In each side of a skid-steered vehicle, an upright rail carries the inner ends of two wheel axles, the drive motor and a belt idler. Take the axle line, midway between the axles, as datum. The 20 mm axles cross at x ±218.75 in flange bearings, each held by two M10 bolts 45 mm either side, and each loads the rail with up to 900 N in its plane. A 52 mm gearhead passes through at x 116 on the axle line; four M6 bolts on 40 x 74 hold its plate, and it must slide 4 mm each way to tighten a belt that pulls 630 N toward the axle at x 218.75. The idler's M8 screw sits at x 0, 63.7 up, and must move 22 down and 6 up. The rail stands on a floor 62.5 below the axle line and meets 80 mm high cross rails at x ±320. It lives in damp air. Ten a year.

Motor and driven axle sit on the same sheet, so most of the 630 N belt pull closes inside it as compression between the two. That suits one flat piece of 2.66 mm S235, laser-cut, welded to the floor and cross rails, and powder-coated with them.

The top edge follows what it carries. It lies 36 mm above the axle line over the bearings, 52 mm at the motor plate and 86 mm at the idler, and drops at both ends to the cross rails' height. The upper corners are rounded to 10 mm.

The gearhead's window is 54 high and 62 long, and the four bolt slots have the same 8 mm of travel, so the plate moves as one. A 9 mm upright slot gives the idler its 28 mm. The axles pass through 31 mm holes. Three 56 mm holes in the idle stretch of web take out weight.

CAD program (FreeCAD, mm):

```python
"""Inner rail."""

import math
import FreeCAD as App
import Part
from FreeCAD import Vector

TYRE_D = 260
WHEELBASE = 437.5
AXLE_Z = TYRE_D / 2
CHASSIS_Z = 66
FLOOR_T = 1.52
INNER_T = 2.66
FLOOR_TOP = CHASSIS_Z + FLOOR_T
CROSS_X, CROSS_H = 320, 80
AXLE_HOLE = 24
PITCH = 5
BELT_BACK = 1.168
BIG_TEETH = 60
MOTOR_REACH = 102.8  # from the driven axle to the motor
MOTOR_X = WHEELBASE / 2 - MOTOR_REACH
FLANGE_BOLTS = 90
PLATE_H = 96
PLATE_BOLTS = (40, 74)
PLATE_SLIDE = 8
PLATE_WINDOW = 54
IDLER_D = 30
IDLER_Y = BIG_TEETH * PITCH / (2 * math.pi) + BELT_BACK + IDLER_D / 2 - 0.2
IDLER_SLACKEN, IDLER_TIGHTEN = 6, 22  # takes up 2 mm of belt
CLEAR = {2.5: 2.9, 3: 3.4, 4: 4.5, 5: 5.5, 6: 6.6, 8: 9, 10: 11}  # clearance holes by thread


def corners(x, y):
    return [(a, b) for a in (-x, x) for b in (-y, y)]


def drill(points, d):
    """Cutters for holes through the rail."""
    return [Part.makeCylinder(d / 2, INNER_T + 2, Vector(x, y, -1)) for x, y in points]


def slot(x, y, length, d, angle=0):
    """Cutter for a slot through the rail, length between the centres of its ends."""
    a, r = length / 2, d / 2
    wire = Part.Wire([
        Part.LineSegment(Vector(-a, -r, -1), Vector(a, -r, -1)).toShape(),
        Part.Arc(Vector(a, -r, -1), Vector(a + r, 0, -1), Vector(a, r, -1)).toShape(),
        Part.LineSegment(Vector(a, r, -1), Vector(-a, r, -1)).toShape(),
        Part.Arc(Vector(-a, r, -1), Vector(-a - r, 0, -1), Vector(-a, -r, -1)).toShape(),
    ])
    cutter = Part.Face(wire).extrude(Vector(0, 0, INNER_T + 2))
    cutter.rotate(Vector(0, 0, 0), Vector(0, 0, 1), angle)
    cutter.translate(Vector(x, y, 0))
    return cutter


def axle_holes(d):
    holes = []
    for x in (-WHEELBASE / 2, WHEELBASE / 2):
        holes += drill([(x, 0)], d)
        holes += drill([(x - FLANGE_BOLTS / 2, 0), (x + FLANGE_BOLTS / 2, 0)], CLEAR[10])
    return holes


def plate_bolts():
    return corners(PLATE_BOLTS[0] / 2, PLATE_BOLTS[1] / 2)


low, high, hump = FLOOR_TOP - AXLE_Z, PLATE_H / 2 + 4, IDLER_Y + 22
outline = [Vector(x, y, 0) for x, y in (
    (-CROSS_X, low), (CROSS_X, low), (CROSS_X, low + CROSS_H), (CROSS_X - 50, 36), (MOTOR_X + 60, 36), (MOTOR_X + 40, high), (55, high), (20, hump), (-20, hump),
    (-70, 36), (50 - CROSS_X, 36), (-CROSS_X, low + CROSS_H))]
rail = Part.Face(Part.makePolygon(outline + outline[:1])).extrude(Vector(0, 0, INNER_T))
upright = [e for e in rail.Edges if e.BoundBox.ZLength > INNER_T / 2]
rail = rail.makeFillet(10, [e for e in upright if e.CenterOfMass.y > 30])

cutters = [slot(MOTOR_X, 0, PLATE_SLIDE, PLATE_WINDOW)]
for x, y in plate_bolts():
    cutters.append(slot(MOTOR_X + x, y, PLATE_SLIDE, CLEAR[6]))  # the short belt is tightened here
cutters.append(slot(0, IDLER_Y + (IDLER_SLACKEN - IDLER_TIGHTEN) / 2, IDLER_SLACKEN + IDLER_TIGHTEN, CLEAR[8], 90))
cutters += drill([(-115, -12), (-40, -8), (35, -8)], 2 * 28)
cutters += axle_holes(AXLE_HOLE + 7)

result = rail.cut(cutters)
Part.show(result)
```
